- Covers a track in a cast tower, in which a loose steel stop slides, and keeps that stop from climbing out.
- Datum: centre of four M8 threads in the tower's flat top, at (±40, ±161) mm; x points toward the robot's rotary axis.
- Track opening: 82 mm in x by 296 mm, its centre at x = +9.
- Tower top: about 134 x 352 mm, also centred at x = +9. Over the middle 260 mm its inner wall, toward the rotary axis, is cut 30 mm lower, to let the dog and the stop's nose through.
- A rotating dog passes 1 mm below the lid's underside, so nothing may hang down.
- The lid comes off after a crash, to renew the parts beneath.
- Surroundings: dust and hose water; hands touch the edges.
- 400 a year.

With only 1 mm above the dog, the underside has to be plain and flat. A laser-cut plate does that without tooling, and all the screws go in from above.

The plate is 110 x 348 mm. It overlaps the track by 5 mm on the inner side, 23 on the outer and 26 at each end, and stays inside the tower's outline. Its inner edge rests on the tower only near the ends, and spans the dog's opening between them. Corners have a 16 mm radius.

Four 9 mm holes take the M8 screws. They lie beyond the track's ends, where the threads have solid metal under them. Undoing four screws opens the whole track.

The material is S355, 6 mm thick. Both sides of the outline have a 0.5 mm chamfer, so that paint holds on the edge and hands are safe.

CAD program (build123d, mm):

```python
"""Stop lid."""

from build123d import *

CLEAR = {3: 3.4, 4: 4.5, 5: 5.5, 6: 6.6, 8: 9, 10: 11, 12: 13.5, 16: 17.5, 20: 22, 24: 26}
EDGE_BREAK, BROKEN_FROM = 0.5, 150  # milled round the outlines of large plates, and round windows of that girth or more; tumbled and hand-deburred edges are drawn sharp
STOP_LID = (110, 348)
STOP_LID_SCREWS = (80, 322)
KEEPER_THICK = 6
CUT = Mode.SUBTRACT


def corners(size, centre=(0, 0)):
    return sorted({(centre[0] + sx * size[0] / 2, centre[1] + sy * size[1] / 2) for sx in (1, -1) for sy in (1, -1)})


def break_edges(plate, windows=True):
    """Chamfers both sides of a level plate."""
    rims = [rim for side in plate.faces().filter_by(Plane.XY) for rim in (side.wires() if windows else [side.outer_wire()]) if rim.length > BROKEN_FROM]
    chamfer([edge for rim in rims for edge in rim.edges()], EDGE_BREAK)


def cut_holes(points, d):
    """Round holes in the sketch of a laser-cut blank."""
    with Locations(*points):
        Circle(d / 2, mode=CUT)


with BuildPart() as lid:
    with BuildSketch():
        RectangleRounded(*STOP_LID, 16)
        cut_holes(corners(STOP_LID_SCREWS), CLEAR[8])
    extrude(amount=KEEPER_THICK)
    break_edges(lid)

result = lid.part
```
